- Job: a see-through hood over the front of a toy rover's controller. Infrared signals pass through it.
- Datum: x forward from the middle wheel axle, y from the centreline, z from the floor; mm.
- Housing below: deck at z 28, cell-bay roof at z 29.2. At x 54.5, y ±27.8 are sockets 4.9 wide down to z 23, each with a 2.4 hole for a 2.2 x 8 thread-forming screw from below, its head seated at z 21.4.
- Cover behind, fitted afterwards: edge at x -2.7, with a round front of radius 16.3 about x -8. Its side walls end at z 44.5, over y 22 to 23.8; just behind the edge their underside slopes down outward, to z 43.3 at y 23.8. On both sides of the hood the cover runs on to x 19.3, from y ±24 outward.
- Board inside: top z 37.2, edges y ±20; leads reach z 52 at x 18.
- Plunger: 3.6 across at y 0, z 32.6. Its 10 wide cross bar must stop at x 55.4.
- Building studs, 4.8 x 1.7: x 27.5, 35.5, 43.5; y ±28; base z 31.
- Room: y ±32, x up to 62.5.
- Load: a hand, 50 N. Indoors.
- 100,000 a year.

The hood has to be clear and survive a child's hand, so it is polycarbonate, moulded in a polished tool. Hood and side wings are both 1.8 mm thick. The 50 N press is to be tested.

Two screws hold the front. Their bosses reach down to z 23 and enter the housing's sockets with about 0.3 mm of play, so they also locate the part. The 1.8 pilots end 1.05 below the wings' top, and the screw tips stop at z 29.4, short of that.

The rear needs no screws. Two tabs reach back to x -7 under the cover's side walls, and the cover holds them down. They end at z 43.4, because just behind the seam the wall's underside slopes down, to about z 43.7 over each tab's outer edge. That leaves 0.3 there, and 1.1 under the flat part behind the slope. Tabs up to z 44.2, 0.3 below the flat part, would run up to 0.45 mm into the slope.

The slot for the plunger is open at the bottom, so the canopy drops straight over it. It is 5.0 mm wide at its mouth, narrows upward and still passes the plunger, while the 10 mm cross bar lands on the hood beside it. The wings are cut back to x 55 at the middle to leave that bar free. Hollow studs stand on the wings.

CAD program (CadQuery, mm):

```python
"""Canopy."""

import math
import cadquery as cq

PITCH = 8
STUD_D, STUD_H, STUD_BORE = 4.8, 1.7, 2.7  # a wall of 1 round the bore
SHORT = 0.2  # elements end this much short of the grid
DRAFT = 0.6
SIDE_Y = 4 * PITCH
SIDES = (-1, 1)  # right, left
HALF_W, WALL, SEAM = SIDE_Y - SHORT, 1.8, 0.15
SPLIT_Z = 28
WING_Z = 31
LEDGE_Z = 46.3
CABIN_Y = 23.8
CABIN_FRONT = -2.5
CANOPY_ROWS = [(CABIN_FRONT - 1.5, CABIN_Y, 16.5, 57.2, 58.6, 0.94), (9, CABIN_Y, 15.5, 57.6, 59, 0.8), (20, CABIN_Y, 14.5, 57, 58.4, 0.72), (30, 23.5, 14, 54.7, 56.1, 0.68),
               (38, 22.8, 13.5, 51.2, 52.6, 0.64), (45, 21.8, 13.5, 46.6, 48, 0.62), (51, 20.3, 13.5, 41, 42.3, 0.62), (55.5, 18.5, 13.5, 35.6, 36.8, 0.66)]
WING_PLAN = [(19.6, 22.5), (19.6, 27), (23, HALF_W), (55, HALF_W), (57.2, 29.5), (57.2, 26), (61, 22.5), (61, 14), (55, 6.5)]
DISC_X, DISC_R, DISC_Z = -8, 16.5, 60.4
WING_STUDS = (27.5, 35.5, 43.5)
STUD_Y = 28
PLUNGER_Z = 32.6
ROOF_Z = 29.2
PILOT_D = 1.8
BOSS_D = 4.5
CANOPY_SCREWS = [(54.5, s * 27.8) for s in SIDES]
CANOPY_BOSS_Z = 23
PLUNGER_D = 3.6
TAB_X, TAB_Y = -7, (22, 23.6)


def both_sides(half):
    return [*half, *[(x, -y) for x, y in reversed(half)]]


def level(z):
    return cq.Workplane("XY", origin=(0, 0, z))


def block(x0, x1, y0, y1, root, tip, taper=DRAFT):
    """A rectangle at height root that narrows toward height tip: a rib from its root, a pocket from its mouth."""
    return level(root).center((x0 + x1) / 2, (y0 + y1) / 2).rect(abs(x1 - x0), abs(y1 - y0)).extrude(tip - root, taper=taper)


def hood(rows, inset, foot, leans):
    """A smooth hood along x with a crease along each shoulder; leans gives its two ends their draft."""
    wires = []
    for k, (x, wide, crease_y, crease_z, crown, full) in enumerate(rows):
        before, after = rows[max(k - 1, 0)], rows[min(k + 1, len(rows) - 1)]
        drop = inset * math.hypot(1, (after[4] - before[4]) / (after[0] - before[0]))
        lean = {0: leans[0], len(rows) - 1: leans[1]}.get(k, 0)
        wide, crease_y, crease_z, crown = wide - inset, crease_y - inset / 3, crease_z - drop, crown - drop
        high = crease_z - foot
        at = lambda y, z: cq.Vector(x + lean * (z - foot), y, z)
        right, left = [[at(s * wide, foot), at(s * (wide - 0.35), foot + 0.9 * full * high), at(s * (wide - 0.45), foot + full * high), at(s * crease_y, crease_z)] for s in SIDES]
        wires.append(cq.Wire.assembleEdges([
            cq.Edge.makeLine(at(wide, foot), at(-wide, foot)),
            cq.Edge.makeBezier(right),
            cq.Edge.makeThreePointArc(at(-crease_y, crease_z), at(0, crown), at(crease_y, crease_z)),
            cq.Edge.makeBezier(left[::-1]),
        ]))
    return cq.Workplane(obj=cq.Solid.makeLoft(wires))


def front_seam():
    """All that lies behind the seam between cover and canopy."""
    gap = 1.6 * SEAM
    edge_x, disc_r, corner_r = CABIN_FRONT + gap, DISC_R + gap, 4 - gap
    # the rounded corners between the straight edge and the disc
    corner_x = edge_x + corner_r
    corner_y = math.sqrt((disc_r + corner_r) ** 2 - (corner_x - DISC_X) ** 2)
    share = disc_r / (disc_r + corner_r)
    touch_x, touch_y = DISC_X + share * (corner_x - DISC_X), share * corner_y
    return (
        level(DISC_Z + 1)
        .moveTo(edge_x - 70, -1.5 * SIDE_Y)
        .lineTo(edge_x, -1.5 * SIDE_Y)
        .lineTo(edge_x, -corner_y)
        .tangentArcPoint((touch_x, -touch_y), relative=False)
        .threePointArc((DISC_X + disc_r, 0), (touch_x, touch_y))
        .tangentArcPoint((edge_x, corner_y), relative=False)
        .lineTo(edge_x, 1.5 * SIDE_Y)
        .lineTo(edge_x - 70, 1.5 * SIDE_Y)
        .close()
        .extrude(SPLIT_Z - 2 - (DISC_Z + 1), taper=DRAFT)
    )


def canopy_body(inset):
    rows = CANOPY_ROWS
    if inset:
        nose = rows[-1]
        rows = [*rows[:-1], (nose[0] - inset * 1.1, nose[1] + inset / 2, nose[2], nose[3] + inset * 1.3, nose[4] + inset * 1.3, nose[5])]
    return hood(rows, inset, ROOF_Z - inset, (0, -0.05))


def plunger_way():
    nose, half = CANOPY_ROWS[-1][0], PLUNGER_D / 2 + 0.8
    return block(nose - 4, nose + 2, -half, half, ROOF_Z - 1, PLUNGER_Z + PLUNGER_D / 2 + 0.2, 5)


wing = both_sides(WING_PLAN)
part = (
    canopy_body(0)
    .union(level(ROOF_Z).polyline(wing).close().extrude(WING_Z - ROOF_Z))
    .cut(canopy_body(WALL))
    .cut(front_seam())
)
for s in SIDES:
    part = part.union(block(WING_PLAN[2][0], WING_PLAN[3][0] - 3.5, s * (HALF_W - 1.3), s * HALF_W, ROOF_Z, SPLIT_Z))
    part = part.union(block(TAB_X, CABIN_FRONT + 1, s * TAB_Y[0], s * TAB_Y[1], ROOF_Z, LEDGE_Z - WALL - 1.1))  # the cover's ledge holds this tab down; it slopes down at the seam, and clears the tab by 0.3 there

studs = [(x, s * STUD_Y) for x in WING_STUDS for s in SIDES]
part = (
    part
    .union(level(WING_Z - 0.5).pushPoints(studs).circle(STUD_D / 2).extrude(STUD_H + 0.5))
    .cut(level(WING_Z + 0.3).pushPoints(studs).circle(STUD_BORE / 2).extrude(STUD_H))
    .union(level(ROOF_Z).pushPoints(CANOPY_SCREWS).circle((BOSS_D + 0.1) / 2).extrude(CANOPY_BOSS_Z - ROOF_Z, taper=DRAFT))
    .cut(level(CANOPY_BOSS_Z).pushPoints(CANOPY_SCREWS).circle(PILOT_D / 2).extrude(WING_Z - 1.05 - CANOPY_BOSS_Z))
    .cut(plunger_way())
)

result = part
```
